In a heat press, a roller on an eccentric pushes the heater down. This part sits on the heater's steel pressure plate and takes the roller. The datum is the centre of the plate's top face, x forward.

- Roller: a ball bearing's outer ring, 100 mm in diameter, with 16 mm of flat width. Its axis runs across the press.
- With the press open, the roller's lowest point is 19.8 mm above the plate, and the part must touch it there.
- During a stroke the contact moves between x = -1 and x = 10 mm.
- Force: 5 kN usually, 8 kN at worst, 125,000 strokes in ten years.
- The plate is 12 mm thick and can be drilled; its underside must stay flush.
- Posts and screw heads leave a clear space of 110 x 80 mm.
- It should be replaceable. 2,000 a year.

A cylinder on a flat makes a line contact. At 8 kN, with a 50 mm radius and 16 mm of width, the peak pressure is 0.418 x √(8,000 x 206,000 / (16 x 50)), about 600 MPa. Soft steel would wear a groove and change the closing height. So I take C45 flat bar, induction harden the track and grind the top.

The roller sets the height, 19.8 mm. The pad is 40 mm wide, which leaves ample margin beside the roller. It is 92 mm long, far more than the 11 mm track, because the fixing needs room at the ends.

Two M6 screws come up through the plate at x = ±30 mm, with their heads countersunk below. Their threads are blind, so the running face stays whole. They also lie outside the hardened zone, where they could crack or be hard to tap.

CAD program (CadQuery, mm):

```python
"""Wear pad."""

import cadquery as cq

PITCH = {3: 0.5, 4: 0.7, 5: 0.8, 6: 1, 8: 1.25, 10: 1.5, 12: 1.75, 16: 2}  # ISO 261
PAD_THREAD = 10.5
PAD, PAD_SCREWS = (92, 40, 19.8), [(-30, 0), (30, 0)]


def turned(outline):
    """The solid of revolution of an outline of (diameter, z)."""
    return (
        cq.Workplane("XZ")
        .polyline([(d / 2, z) for d, z in outline])
        .close()
        .revolve(360, (0, 0), (0, 1))
    )


def tapped(m, depth):
    """A blind thread up from the origin, with its tap drill three pitches deeper."""
    core, end = m - PITCH[m], depth + 3 * PITCH[m]
    return turned([(0, 0), (0, end + 0.3 * core), (core, end), (core, depth), (m, depth), (m, 0)])


pad = cq.Workplane("XY").box(*PAD, centered=(True, True, False))
for x, y in PAD_SCREWS:
    pad = pad.cut(tapped(6, PAD_THREAD).translate((x, y, 0)))

result = pad
```
